A tailless aircraft needs a fin on each wing tip to keep it straight and to act as a rear skid on grass. Measure x aft from the aircraft's nose, and height from the wing's middle plane.

The tip is a flat face from x 385 to x 612, at most 19 mm high above and below the middle plane, with a rounded front. A tongue stands 3 mm out of it, from x 450 to 540 and 7 mm up and down. The fin covers both.

Each fin needs at least 0.025 m² of side area, centred at least 290 mm behind the balance point at x 246. It must reach at least 35 mm below the belly, which lies 19 mm under the middle plane. In a sideslip at 110 km/h the air pushes on it with about 8 N. Keep it ahead of x 800. We build 40 a year.

I make the fin symmetrical about the middle plane, so that one shape serves both tips. It is 120 mm high, reaches 41 mm below the belly, and runs from x 377 to 717. Most of its height lies aft: the side area is 0.028 m², centred about 325 mm behind the balance point. The rounded nose covers the whole front of the tip, and the tail has a 39 mm notch.

Light extruded polystyrene, 7 mm thick, is enough, because the long glued face holds the fin against a side load of only 8 N.

The recess for the tongue is 3.2 mm deep with 0.2 mm of play, and leaves 3.8 mm of foam outside. Reliefs above and below its ends take the cutter's corner radii, so the square tongue goes fully home. Recess and outline are routed in one set-up, from the inner face.

The model, in CadQuery:

```python
"""Fin. Flat: x as on the wing, y up from the wing's middle plane; z = 0 lies on the tip."""

from math import atan2, sin
import cadquery as cq

SHEET = {1: 6, 2: 6, 3: 7, 4: 7, 5: 6, 6: 6}  # thicknesses of the wing's six foam layers, from the belly up; layers 3 and 4 reach out as the tongue
CORNER = 3.5  # inside corners of the routed outlines
FIN_T, FIN_H = 7, 120
FIN_NOSE_X, FIN_NOSE_R = 377, 14
FIN_SHOULDER_X, FIN_NOTCH_X, FIN_TAIL_X = 588, 678, 717
FIN_CORNER = 1
TENON = (450, 540)
TENON_L = 3
TENON_PLAY = 0.2
RELIEF_W, RELIEF_DEPTH = 8, 4  # room for the cutter at the recess's corners


def both_halves(half):
    return [*half, *[(x, -y, *r) for x, y, *r in reversed(half) if y]]


def outline(points):
    """A polygon; a corner (x, y, r) is rounded."""
    corners = [p[:2] for p in reversed(points)]
    shape = cq.Sketch().polygon(corners + corners[:1])
    for x, y, *radius in points:
        if radius:
            shape = shape.vertices(cq.selectors.NearestToPointSelector((x, y, 0))).fillet(radius[0]).reset()
    return shape


def mortise_plan():
    """The recess for the wing's tongue, with the cutter's reliefs above and below its ends"""
    front, back, high = TENON[0] - TENON_PLAY, TENON[1] + TENON_PLAY, SHEET[4] + TENON_PLAY
    top = high + RELIEF_DEPTH
    return outline(both_halves([(front, top, CORNER), (front + RELIEF_W, top, CORNER), (front + RELIEF_W, high),
                                (back - RELIEF_W, high), (back - RELIEF_W, top, CORNER), (back, top, CORNER)]))


centre = FIN_NOSE_X + FIN_NOSE_R
run = FIN_SHOULDER_X - centre
slope = atan2(FIN_H / 2, run) - atan2(FIN_NOSE_R, (run ** 2 + (FIN_H / 2) ** 2 - FIN_NOSE_R ** 2) ** 0.5)
half = [(centre - FIN_NOSE_R / sin(slope), 0, FIN_NOSE_R), (FIN_SHOULDER_X, FIN_H / 2, FIN_CORNER), (FIN_TAIL_X, FIN_H / 2, FIN_CORNER), (FIN_NOTCH_X, 0, CORNER)]

mortise = cq.Workplane("XY").placeSketch(mortise_plan()).extrude(TENON_L + TENON_PLAY)
fin = cq.Workplane("XY").placeSketch(outline(both_halves(half))).extrude(FIN_T).cut(mortise)

result = fin
```
